Four of these hold up the plastic cover of a robot's base, one near each corner. Each stands on a 6.35 mm steel plate and carries the cover's underside 85.65 mm above it. Both neighbours have a 4.5 mm hole on the same vertical axis. Round its hole the cover offers a flat seat about 22 mm across. Besides the cover's weight, one of them may have to take a sideways push of 50 N at the top. The room is dry, and 480 are needed a year.

A sideways 50 N at the top gives 50 × 85.65 = 4.3 N m at the foot, and the screw there must hold it against the rim. On a 12 mm bar the lever from centre to the chamfered rim is 5.5 mm, so the screw sees about 0.8 kN, which an M4 carries. An 8 mm bar would raise that to 1.2 kN and the bending stress at the tapped foot from 26 to 91 MPa. Twelve millimetres also sits well inside the cover's 22 mm seat.

The part is a length of aluminium bar, faced to 85.65 mm and tapped M4 at both ends, 11 mm deep with the drill running on 2.1 mm. It is the same at both ends, so it can't be fitted the wrong way up. Chamfers of 0.5 mm take off the sharp rims.

The part in CadQuery (millimetres):

```python
"""Shell post."""

import cadquery as cq

PITCH = {2.5: 0.45, 3: 0.5, 4: 0.7, 5: 0.8, 6: 1.0, 8: 1.25, 10: 1.5}
TAP_DRILL = {2.5: 2.05, 3: 2.5, 4: 3.3, 5: 4.2, 6: 5.0, 8: 6.8}
LEAD_IN = 0.5
WALL = 3
BASE_TOP = 236
DIMPLE_DEPTH = 3
SHELL_SEAT = BASE_TOP - DIMPLE_DEPTH
CHASSIS_Z = 138
CHASSIS_THICK = 6.35
CHASSIS_TOP = CHASSIS_Z + CHASSIS_THICK
SHELL_POST_D = 12


def tap(body, face, size, depth):
    """Blind threads, drilled three pitches deeper."""
    return (
        body.faces(face)
        .workplane()
        .cboreHole(TAP_DRILL[size], size, depth, depth + 3 * PITCH[size])
    )


diameter = SHELL_POST_D
length = SHELL_SEAT - WALL - CHASSIS_TOP
size = 4
depth = 11

part = (
    cq.Workplane("XY")
    .circle(diameter / 2)
    .extrude(length)
    .edges("%CIRCLE")
    .chamfer(LEAD_IN)
)
part = tap(part, ">Z", size, depth)
part = tap(part, "<Z", size, depth)

result = part
```
